The slider of an air cylinder rests on the tube through one strip on each side. Please design the strip for the +x side; the same piece, turned half round, serves the other.

Heights are from the tube's base, x from its centreline. The track is hard-anodised aluminium and rises from 37.0 at x = 8.2 to 38.5 at x = 17. The slider's underside is at 40.2, and you may cut a groove in it between x = 9.5 and 17.5, up to height 42. The slider is 98 mm long, and covers screwed to its ends close the groove.

Together the two strips carry 284 N, set as far as 35 mm from mid-length, with little grease. Load and speed trade off: the cylinder's cushions take about 2 J, so 4 kg may run at 1 m/s, but the full 29 kg only at 0.37 m/s. We fit 20,000 strips a year and want no screws or glue.

The section is the same from end to end, so I extrude it in acetal and cut it to 97.5 mm, half a millimetre short of the slider. Acetal slides on hard anodising with little grease.

The strip is 5.6 mm wide, and its underside follows the track's slope of about 10°. With one strip on each side the slopes face each other, and the weight centres the slider.

With the load 35 mm off centre, only 3 x (48.75 - 35) = 41 mm of each strip bears. The peak is 2 x 284 / (41 x 11.2) = 1.2 MPa, which is low for acetal at rest.

In motion, pressure times speed counts. At full load that is 1.2 x 0.37 = 0.44 MPa·m/s, over four times the 0.1 or so that plain acetal bears in steady dry running, and I can't count on a little grease to make up the difference. So at this load and offset the cylinder's data sheet must hold the average speed, rests included, to 0.1 / 1.2 = 0.08 m/s, unless a wear test shows that the strip bears more. A lighter load may average more in proportion, but the data sheet must limit it too: 4 kg as far off centre press with 1.2 x 4 / 29 = 0.17 MPa, which at 1 m/s makes 0.17 MPa·m/s, so they may average only 0.1 / 0.17 = 0.6 m/s.

Above the slider's underside the strip widens by 0.5 mm on each side into a dovetail that ends at height 41.4. It slides in from the end, can't drop out, and the end covers keep it from creeping along.

The part in OpenSCAD (millimetres):

```openscad
// Bearing strip.

$fn = 96;

TUBE_H = 38.5;
FLAT_X = 17;
TRACK_X = 8.2;  // inner edge of the sloping bearing tracks
TRACK_Z = 37;
SLIDER_UNDER = 40.2;
YOKE_L = 98;
STRIP_L = YOKE_L - 0.5;  // what lies in its grooves between the end covers
BEARING_X = 13.4;
BEARING_W = 5.6;
BEARING_TOP = 41.4;
DOVETAIL = 0.5;

function track_z(x) = TRACK_Z + (TUBE_H - TRACK_Z) * (x - TRACK_X) / (FLAT_X - TRACK_X);

// The strip under the +x side of the slider.
module bearing_section() {
    inner = BEARING_X - BEARING_W / 2;
    outer = BEARING_X + BEARING_W / 2;
    polygon([
        [inner, track_z(inner)],
        [outer, track_z(outer)],
        [outer, SLIDER_UNDER],
        [outer + DOVETAIL, BEARING_TOP],
        [inner - DOVETAIL, BEARING_TOP],
        [inner, SLIDER_UNDER],
    ]);
}

translate([0, STRIP_L / 2, 0])
    rotate([90, 0, 0])
        linear_extrude(height = STRIP_L)
            bearing_section();
```
